Inside a robot's sealed control box one part carries the boards and leads away their heat. Datum: the box's centre at the top of its posts; x to the rear.

- Four posts with M4 screws at (-40, ±52) and (80, ±52). They are the path for heat.
- Power board: holes 72 x 84 mm, centred on (-7, 0). Receiver: holes 38 x 32 mm, centred on (62, 26). Controller: 48 x 48 mm, taped down at (62, -22).
- Logging computer: upright, ports up, facing forward. Holes 49 mm across and 58 mm high, centred 46 mm up. It gives off 3.5 W through a pad centred 56 mm up (40 x 40 mm, squeezed to 5 mm, 3 W/mK), and may rise by 10 K at most above the posts.
- Power board, receiver and computer stand on clinched standoffs that need 4.2 mm holes.
- It goes in from above. The mouth ends at x = 100.5 and y = ±61.5; bosses 16 mm square stand at (0, ±59) and (98, ±59).
- Ten a year.

The computer needs both a wall to stand on and a way out for its heat, so one bent sheet does both. 5052 aluminium bends well and conducts well. Over some 75 mm from the computer's pad to the rear posts, through a section of 96 x 3 mm, 3.5 W costs about 7 K. The pad costs another 3.6 K, so the computer stands some 10.6 K above the posts, 0.6 K more than it may. A pad of 6 W/mK must take its place before the computer goes on: it costs 1.8 K, and brings the rise down to about 9 K.

The base is 116 mm wide and would strike the middle bosses on its way in. Two notches, 19 mm wide, clear them by 1.5 mm. The flange's back is at x = 99.5, 1 mm inside the mouth, and its 96 mm width passes between the rear bosses with 3 mm a side. It is 83 mm high, 8 mm above the computer's top holes.

Twelve 4.2 mm holes take the standoffs and four of 4.5 mm the post screws. The laser cuts all of them in the flat, so only one bend, at 4 mm radius, remains.

The part in build123d (millimetres):

```python
"""Board plate. The logging computer stands on its flange, shaded by the white box. The plate takes its 3.5 W to the posts: 60 C at the flange in full sun and a breeze, on a 35 C day."""

import math
from itertools import pairwise
from build123d import *

LEFT, RIGHT = SIDES = (-1, 1)
X = Vector(1, 0, 0)
Z = Vector(0, 0, 1)
CLEAR = {3: 3.4, 4: 4.5, 5: 5.5, 6: 6.6}  # clearance holes
STANDOFF_HOLE = 4.2
THICK_SHEET = 3
THICK_BEND = 4
BOX_L = 214
BOX_W = 136
LID_SCREWS = [(a * (BOX_L / 2 - 9), b * (BOX_W / 2 - 9)) for a in (-1, 0, 1) for b in SIDES]
BOX_SCREWS = [(x, side * 52) for x in (-40, 80) for side in SIDES]
BOX_BOSS, LID_BOSS = 9, 16
BOARD_PLATE_X, BOARD_PLATE_W, BOARD_FLANGE_X, BOARD_FLANGE = (-49, 88), 116, 99.5, (96, 83)  # the flange's back; its width and height
PCB_X = -7
PCB_SCREWS = (72, 84)
RECEIVER_AT = (62, 26)
RECEIVER_SCREWS = (38, 32)
COMPUTER_Z = 65
COMPUTER_SCREWS = (49, 58)
COMPUTER_SHIFT = -10


def corners_of(size, x=0, y=0):
    return [(x + a * size[0] / 2, y + b * size[1] / 2) for a, b in ((-1, -1), (1, -1), (1, 1), (-1, 1))]


def oblong(size, r, x=0, y=0):
    return [(*p, r) for p in corners_of(size, x, y)]


def side_view(y):
    """Sketch in x, z; extrudes toward -y."""
    return Plane.XZ.offset(-y)


def outline(plane, corners):
    """A closed sketch through corners (x, y) or (x, y, radius)."""
    points, turns = [Vector(*c[:2]) for c in corners], []
    for k, (c, p) in enumerate(zip(corners, points)):
        a, b = (points[k - 1] - p).normalized(), (points[(k + 1) % len(points)] - p).normalized()
        r, half = c[2] if len(c) > 2 else 0, math.radians(a.get_angle(b)) / 2
        turns.append([p + a * (r / math.tan(half)), p + (a + b).normalized() * (r / math.sin(half) - r), p + b * (r / math.tan(half))] if r else [p])
    with BuildSketch(plane) as sketch:
        with BuildLine():
            for before, turn in zip(turns[-1:] + turns, turns):
                if (turn[0] - before[-1]).length > 1e-6:
                    Line(before[-1], turn[0])
                if len(turn) == 3:
                    ThreePointArc(*turn)
        make_face()
    return sketch.sketch


def prism(plane, corners, length, mode=Mode.ADD):
    extrude(outline(plane, corners), amount=length, dir=plane.z_dir, mode=mode)


def folded(path, t, r=None):
    """Corners of a sheet's section along its middle line, bent at the inside radius r."""
    points, r = [Vector(*p) for p in path], r or t
    lefts = [Z.cross(b - a).normalized() for a, b in pairwise(points)]
    mitres = [lefts[0], *[(a + b) / (1 + a.dot(b)) for a, b in pairwise(lefts)], lefts[-1]]
    turns = [0, *[math.copysign(1, a.cross(b).Z) for a, b in pairwise(lefts)], 0]
    faces = [[(*tuple(p + m * (side * t / 2))[:2], abs(turn) * (r if turn == side else r + t)) for p, m, turn in zip(points, mitres, turns)] for side in SIDES]
    return faces[0] + faces[1][::-1]


def aim(at, way):
    """A place whose z points along way."""
    return Plane(at, z_dir=way).location


def rods(places, way, d, length, mode=Mode.ADD):
    with Locations(*[aim(at, way) for at in places]):
        Cylinder(d / 2, length, align=(Align.CENTER, Align.CENTER, Align.MIN), mode=mode)


def holes(places, way, d, length):
    rods(places, way, d, length, Mode.SUBTRACT)


def on(z, points):
    return [(x, y, z) for x, y in points]


def board_standoffs():
    return corners_of(PCB_SCREWS, PCB_X) + corners_of(RECEIVER_SCREWS, *RECEIVER_AT)


def computer_standoffs():
    """y, z on the board plate's flange, from the box's floor."""
    return corners_of(COMPUTER_SCREWS, 0, COMPUTER_Z + COMPUTER_SHIFT)


t, (front, rear), (width, height) = THICK_SHEET, BOARD_PLATE_X, BOARD_FLANGE
with BuildPart() as plate:
    prism(Plane.XY, oblong((rear - front, BOARD_PLATE_W), 4, (front + rear) / 2), t)
    prism(side_view(width / 2), folded([(rear, t / 2), (BOARD_FLANGE_X - t / 2, t / 2), (BOARD_FLANGE_X - t / 2, height)], t, THICK_BEND), width)
    fillet(plate.edges().filter_by(Axis.X).group_by(Axis.Z)[-1], 4)
    for side in SIDES:  # it passes the lid's middle bosses on its way in
        prism(Plane.XY, oblong((LID_BOSS + 3, LID_BOSS + 3), 3, 0, side * LID_SCREWS[-1][1]), t, Mode.SUBTRACT)
    holes(on(0, BOX_SCREWS), Z, CLEAR[4], t)
    holes(on(0, board_standoffs()), Z, STANDOFF_HOLE, t)
    holes([(BOARD_FLANGE_X, y, z - BOX_BOSS) for y, z in computer_standoffs()], -X, STANDOFF_HOLE, t)

result = plate.part
```
